A sandwich maker must stay shut while the filling swells. The latch hangs from the upper handle and grips the lower one; a finger sets and frees it.

Datum: pivot axis, latch shut; "behind" is toward the hinge, mm.

- Pivot: two 3 mm pins, each from 9 to 19 either side of the middle.
- Notch in the upper handle: 28 wide, back wall sloping from 4.3 behind the axis, at 4 below it, to 4.6 behind, at 10 above it. Hanging free, the latch must not swing inward past its shut position.
- Ledge on the lower handle: underside an arc of R24 centred 3.5 in front of the axis, at its height; front edge 4 in front of the axis.
- Pull: 100 N. It must click shut and hold without a sandwich inside.
- Opening: swings up 153 degrees to a stop on the notch. A finger holds it there until the lid is raised; then its own weight does.
- Warm handle, grease, daily use.
- Volume: 200,000 a year.

The click calls for a part that bends every day, and 100 N for a strong one. Glass-filled nylon, PA6-GF30, does both in one injection moulding, drawn along the pivot.

The side view is a C. A leg 2.5 mm thick and 27 mm wide passes in front of the ledge, and a hook returns under it. A bead on the hook stands 1.3 mm behind the axis. The ledge's front edge lies 24.3 mm from the axis but the bead's crest only 23.6 mm, so the leg springs about 0.7 mm going in and then relaxes. At 100 N the leg sees about 100 x 8.4 / 28 = 30 MPa in bending.

A 6 mm wide heel beside the barrel meets the notch's back wall and stops the inward swing. The leg's shoulder is shaped to lie on the same wall at 153 degrees. Each end of the barrel has a 3.3 mm socket for its pin, with a smaller cored hole between them to keep the wall even. A rounded tab below the hook takes the finger.

CAD program (OpenSCAD, mm):

```openscad
// Latch. Drawn as it hangs when shut, about its pin. The leg springs 0.7 as the bead clicks past the ledge's edge.

$fn = 96;

NOTCH_Y = -132.5;
LATCH_Y = -137;
LATCH_W = 27;
LATCH_T = 2.5;
BARREL_R = 4;
LATCH_OPEN = 153;
LEG_Y = -6.5;  // from the pin, as are the next three
HOOK_Z = -24.8;
BEAD = [1.3, -23.4];
TAB_TIP = [4.2, -31.5];
HEEL_W = 6;
HEEL_Z = -4;  // the latch's inward stop
PIN_D = 3;
PIN_X = 9;
DRAFT = 0.6;
ARC_STEPS = 16;
eps = 0.01;

wall = NOTCH_Y - LATCH_Y;
bead_y = BEAD.x;
bead_z = BEAD.y;
tip_y = TAB_TIP.x;
tip_z = TAB_TIP.y;
outer = LEG_Y - LATCH_T;
under = HOOK_Z - LATCH_T;
narrowing = tan(DRAFT);  // per mm of length

// One corner at p, between its neighbours a and b, moved inward by inset
function corner(a, p, b, r, inset) =
    let (
        u = (p - a) / norm(p - a),
        v = (b - p) / norm(b - p),
        turn = atan2(u.x * v.y - u.y * v.x, u * v),
        nu = [-u.y, u.x],
        nv = [-v.y, v.x],
        miter = (nu + nv) / (1 + nu * nv),
        signed_r = sign(turn) * r,
        start = atan2(nu.y, nu.x)
    )
    r == 0
        ? [p + inset * miter]
        : [for (i = [0 : ARC_STEPS])
            let (t = start + turn * i / ARC_STEPS)
            p + signed_r * miter - (signed_r - inset) * [cos(t), sin(t)]];

// The polygon, counterclockwise, with a radius at each of the rounded corners: [y, z] or [y, z, r]
function profile(points, inset = 0) =
    let (n = len(points), flat = [for (p = points) [p[0], p[1]]])
    [for (i = [0 : n - 1])
        each corner(flat[(i + n - 1) % n], flat[i], flat[(i + 1) % n],
                    len(points[i]) > 2 ? points[i][2] : 0, inset)];

// Each half narrows toward its end
module drafted(points) {
    middle = profile(points);
    end = profile(points, LATCH_W / 2 * narrowing);
    rings = [end, middle, end];
    n = len(middle);
    polyhedron(
        points = [for (i = [0 : 2]) for (p = rings[i]) [(i - 1) * LATCH_W / 2, p.x, p.y]],
        faces = [
            [for (j = [0 : n - 1]) j],
            [for (j = [n - 1 : -1 : 0]) 2 * n + j],
            for (i = [0 : 1]) for (j = [0 : n - 1])
                let (a = i * n + j, b = i * n + (j + 1) % n)
                [a, a + n, b + n, b]
        ]
    );
}

// Open, the leg's shoulder lies on the notch's back wall
c = cos(LATCH_OPEN);
s = sin(LATCH_OPEN);
back = [for (p = [[0, -1], [wall - 0.1, 3], [wall + 0.05, 10]])
    [p.x * c - p.y * s, p.x * s + p.y * c]];

leg = [
    each back,
    [outer, -9],
    [outer, under, LATCH_T + 1],
    [-1, under],
    [-1, HOOK_Z],
    [LEG_Y, HOOK_Z, 1],
    [LEG_Y, -9, 3],
    [0, -2]
];

// The bead's inner slope runs on down into the leg's foot
slope = (bead_z - HOOK_Z) / 4;
root_y = bead_y - 6;
hook = [
    [root_y, bead_z - 6 * slope],
    [root_y, under],
    [bead_y, under, 1],
    [tip_y - LATCH_T, tip_z - 1],
    [tip_y + 0.1, tip_z - 1],
    [bead_y + 2.3, HOOK_Z, 1.5],
    [bead_y, bead_z, 2]
];

module barrel() {
    end_r = BARREL_R - LATCH_W / 2 * narrowing;
    rotate([0, 90, 0])
        rotate_extrude()
            polygon([
                [0, -LATCH_W / 2], [end_r, -LATCH_W / 2], [BARREL_R, 0],
                [end_r, LATCH_W / 2], [0, LATCH_W / 2]
            ]);
}

// meets the notch's back wall, so that the hanging latch swings no further inward
module heel() {
    rotate([90, 0, 90])
        linear_extrude(HEEL_W, center = true)
            polygon([
                [0, 0], [0, HEEL_Z + 0.5], [wall - 0.2, HEEL_Z],
                [wall - 0.2, HEEL_Z + 1.2], [0.9 * BARREL_R, 0]
            ]);
}

// rounded finger tab
module tab() {
    half = LATCH_W / 2 + 1;
    rise = HOOK_Z - 0.5 - tip_z;
    r = (half * half + rise * rise) / (2 * rise);
    sweep = asin(half / r);
    rotate([90, 0, 0])
        linear_extrude(80, center = true)
            polygon([
                for (i = [-24 : 24])
                    let (t = sweep * i / 24)
                    [r * sin(t), tip_z + r - r * cos(t)],
                [LATCH_W, 20],
                [-LATCH_W, 20]
            ]);
}

module socket(d, floor_x) {
    depth = LATCH_W / 2 - floor_x;
    translate([-LATCH_W / 2 - eps, 0, 0])
        rotate([0, 90, 0])
            cylinder(h = depth + eps, r1 = d / 2 + eps * narrowing, r2 = d / 2 - depth * narrowing);
}

difference() {
    intersection() {
        union() {
            drafted(leg);
            drafted(hook);
            barrel();
            heel();
        }
        tab();
    }
    // a socket for each pin, and a core between them
    for (side = [0, 1])
        mirror([side, 0, 0]) {
            socket(PIN_D + 0.3, PIN_X - 0.2);
            socket(PIN_D - 0.6, -eps);
        }
}
```
